In a cassette recorder, this part carries the pause key's stroke down to an arm that lifts the pinch roller. Heights are above the reel axes; sideways sizes are from the part's centreline.

- Travel: 6.8 mm down, between stops on a guide wall at heights 77 to 80 with a slot 5.4 wide.
- Lower guide: a slot 3.4 wide at 41 to 44, in a block 7.2 wide. Both slots are 1.6 deep and covered.
- Return spring: 4.5 outside, 3.7 inside, standing from 44 to 60 at rest; 2.1 N, rising to 5.2 N.
- Key: pressed on from above; its socket, 7.92 × 1.2, grips at 97 to 100.
- Arm: two 2.2 mm tapping screws, 7.5 to the left, at 52.3 and 61. It pushes back with about 4 N.
- Room: 14 to the left; a 5 mm post stands 7.25 to the right at 73.5, and a 5.5 mm screw head 10.25 to the left at 38.
- Dry rooms. 200,000 a year.

Everything here lies in one plane, so a flat stamping does the whole job. I take 1.2 mm galvanised steel: it fits the key's socket, leaves 0.4 mm in the guides and needs no plating for dry rooms. Tumbling takes off the burrs.

The tail is 3 mm wide, so it passes through the spring and runs in the lower slot. The spring pushes on shoulders at 60. Above, a 5 mm neck runs in the wall's slot. Shoulders at 77 stop the slide on its way up; the wider key blade begins at 86.8 and lands on the wall after 6.8 mm. The right shoulder reaches 4.3 mm out, 0.45 mm short of the post. The slots let the slide shift 0.2 mm sideways, which leaves 0.25 mm at worst. A shoulder of 4.6 mm would stand only 0.15 mm from the post and could rub there.

The blade is 8 mm wide, 0.08 mm more than the socket, so the key stays on by its grip.

A leg on the left carries the arm. Its two 2.4 mm holes keep at least 2.3 mm of steel round them, and its inner edge stands 1.75 mm clear of the spring. With the key right down its foot is at 41.7, 0.4 mm beside the lower guide's block and 0.9 mm above the screw head.

CAD program (OpenSCAD, mm):

```openscad
// Pause slide.

$fn = 96;

SMALL_CLEAR = 2.4;
KEY_X = -57.75;
STEEL = 1.2;
STROKE = 6.8;
SLIDE_R = 0.3;
TAIL_END = 42;
SEAT_V = 44;
SPRING_L = 16;
PEG_V = 65;
GUIDE_V = 77;
FRAME_TOP = 80;
TANG_V = 100;
WAIST = 4.3;  // reach of the right shoulder from the slide's middle; clears the post beside it
CARRIERS = [[-65.25, 52.3], [-65.25, 61]];  // screws through the slides

// A key slide: a tail for its spring, a waist between its stops, and a leg for its own job.
module slide_outline() {
    shoulder = SEAT_V + SPRING_L;
    neck = FRAME_TOP + STROKE;
    knee = PEG_V - 0.3;
    barb = [[2.5, GUIDE_V - 3], [WAIST, GUIDE_V - 3], [WAIST, GUIDE_V]];
    leg = [[-4.5, knee], [-11.3, knee], [-11.3, 48.5], [-4, 48.5], [-4, shoulder]];
    polygon([
        [-1.5, TAIL_END], [1.5, TAIL_END], [1.5, shoulder], [2.5, shoulder], each barb,
        [2.5, GUIDE_V], [2.5, neck], [4, neck], [4, TANG_V], [-4, TANG_V], [-4, neck], [-2.5, neck],
        [-2.5, GUIDE_V], [-4.5, GUIDE_V], each leg, [-1.5, shoulder]
    ]);
}

// Rounds the outer corners, then the inner ones.
module rounded(r) {
    offset(r = -r) offset(delta = r)
        offset(r = r) offset(delta = -r)
            children();
}

slide_holes = [for (c = CARRIERS) [c[0] - KEY_X, c[1]]];

linear_extrude(height = STEEL)
    difference() {
        rounded(SLIDE_R) slide_outline();
        for (p = slide_holes)
            translate(p) circle(d = SMALL_CLEAR);
    }
```
